This flat ratchet keeps a prosthetic hand's shell from tipping forward again on its wrist axle; radii and angles count from that axle, the angles from straight up toward the palm. A pawl's nose, at 41 degrees when the hand is open, moves back with the shell and must catch at 8.75 degrees of tilt and every 3.5 degrees up to 47.25, with 520 N between radii 23.2 and 24 over 2 mm of width, while full opening must push a cam's 2 mm pin to radius 25.6 at 45 degrees. As the hand opens, the shell stops against the ratchet's straight back edge, 5 mm behind the axis and leaning 2 degrees toward the palm. The ratchet is joined to a 1.5 mm plate beside it, a 7 mm threaded sleeve with a 7.8 mm shoulder clamps it on the axis, and for setting it slides round a fixed plate (radius 18 from 14 to 32 degrees, 15.8 beyond) and turns back by 22.5 degrees at most; 150 a year are needed.

The teeth decide the material. 520 N on a face 2 mm wide and 0.8 mm high is 325 MPa, so the sector is 420 steel, cut by laser from 2 mm sheet, reamed and hardened to 48 HRC.

Twelve teeth with radial faces stand 3.5 degrees apart. Behind the last one the rim runs on at the root radius, so a nose that overshoots still has something to ride on. At 47 degrees a horn rises to radius 26.8, past the cam's pin, and its radial face pushes the pin up as the hand opens.

Inside, the rim is cut out to radius 18.3, which clears the fixed plate by 0.3 mm. A lug at the front reaches in to 16.3. It passes the plate's lower part and meets its tooth front after 22.5 degrees.

One arm at the back ties the rim to a hub with a 7.1 mm hole for the sleeve. Two 2.1 mm holes at radius 20.6 take rivets, close to the load: 520 x 23.6 / 20.6 is about 600 N, or 300 N each.

The model, in CadQuery:

```python
"""Outer sector. The origin is on the wrist axle, y points up and -x to the palm; the 1.5 mm plate lies against z = 0, and the pack is this sector with all that is riveted to it.
Its horn lifts the release cam by the toe, a 2 mm pin, as the hand opens fully. The lug inside it meets the fixed index plate at the narrowest setting of the grip."""

import math
import cadquery as cq

RUNNING = 0.1
PIN = 2
THICK = 2
WRIST_END = 48
HUB_R = 5
LOCK_LEAN = 15
TOOTH_R, TOOTH_DEPTH, TOOTH_PITCH, TOOTH_LAND = 24, 0.8, 3.5, 0.5
FIRST_CLICK = 7  # from the opening stop, on a twin ratchet; this one first clicks half a pitch later, at 8.75
NOSE_ANGLE = 26
CAM_TOE = (-12.8, 22.2)
PACK_LEAN, PACK_FRONT, RIVET_R, RIVET_ANGLES = 2, 58.5, 20.6, (28, 52)  # its straight back is the opening stop
HORN_R, HORN_ANGLE = 26.8, 4.5
WIDTH_LEVELS, WIDTH_STEP, INDEX_R, INDEX_FROM, INDEX_TEETH, INDEX_LAND = 7, 3.75, 18, 14, 5, 0.6
BUTTON_THREAD = (7, 0.5)


def turned(point, angle):
    c, s = math.cos(math.radians(angle)), math.sin(math.radians(angle))
    return (point[0] * c - point[1] * s, point[0] * s + point[1] * c)


def polar(radius, angle):
    return turned((0, radius), angle)


def belt(*rounds):
    """The outline of a belt laid anticlockwise round circles (u, v, r). Without r it is a corner; a negative r is a hollow."""
    rounds = [(*c, 0)[:3] for c in rounds]
    pairs = list(zip(rounds, rounds[1:] + rounds[:1]))
    ways = [math.atan2(b[1] - a[1], b[0] - a[0]) - math.acos((a[2] - b[2]) / math.dist(a[:2], b[:2])) for a, b in pairs]
    on = lambda c, way: (c[0] + c[2] * math.cos(way), c[1] + c[2] * math.sin(way))
    outline = cq.Workplane("XY").moveTo(*on(rounds[0], ways[-1]))
    for k, (a, b) in enumerate(pairs):
        if a[2]:
            sweep = (ways[k] - ways[k - 1]) % math.copysign(math.tau, a[2])
            outline = outline.threePointArc(on(a, ways[k] - sweep / 2), on(a, ways[k]))
        outline = outline.lineTo(*on(b, ways[k]))
    return outline.close()


ROOT_R, WIDTH_RANGE = TOOTH_R - TOOTH_DEPTH, (WIDTH_LEVELS - 1) * WIDTH_STEP


def clicks(stagger):
    """The wrist's angles, from the opening stop, at which a pawl stands against a tooth."""
    first = FIRST_CLICK + stagger
    return [first + k * TOOTH_PITCH for k in range(math.ceil((WRIST_END - first) / TOOTH_PITCH))]


def ratchet(stagger):
    faces = [LOCK_LEAN + NOSE_ANGLE - click for click in reversed(clicks(stagger))]
    teeth = [point for face in faces for point in (polar(ROOT_R, face), polar(TOOTH_R, face), polar(TOOTH_R, face + TOOTH_LAND))]
    end = faces[-1] + TOOTH_PITCH
    return belt(polar(ROOT_R - 1, faces[0]), *teeth, polar(ROOT_R, end), polar(ROOT_R - 1, end))


r, lug, toe = INDEX_R + 0.3, INDEX_FROM + INDEX_TEETH * WIDTH_STEP + WIDTH_RANGE - INDEX_LAND, math.hypot(*CAM_TOE)
face = LOCK_LEAN + math.degrees(math.atan2(-CAM_TOE[0], CAM_TOE[1]) + math.asin(PIN / 2 / toe))
horn = belt(polar(ROOT_R - 1, face), polar(HORN_R, face), polar(HORN_R, face + HORN_ANGLE), polar(ROOT_R - 1, face + 2 * HORN_ANGLE))
inside = [polar(r - 2, PACK_FRONT), polar(r - 2, lug), polar(r + 0.05, lug), (0, 0, -r), polar(r + 0.05, PACK_LEAN), polar(HUB_R + 2, PACK_LEAN + 5), (0, 0, HUB_R)]

# A fan from the pack's back to its front. Its inside runs from the front to the back.
fan = belt(turned((HUB_R, 30), PACK_LEAN), polar(40, PACK_FRONT / 2), polar(30, PACK_FRONT), *inside)
axle_bore = cq.Workplane("XY").circle((BUTTON_THREAD[0] + RUNNING) / 2).extrude(THICK)
rivet_bores = (
    cq.Workplane("XY")
    .pushPoints([polar(RIVET_R, angle) for angle in RIVET_ANGLES])
    .circle((PIN + RUNNING) / 2)
    .extrude(THICK)
)

result = (
    fan.extrude(THICK)
    .intersect(cq.Workplane("XY").circle(ROOT_R).extrude(THICK))
    .union(ratchet(TOOTH_PITCH / 2).extrude(THICK))
    .union(horn.extrude(THICK))
    .cut(axle_bore)
    .cut(rivet_bores)
)
```
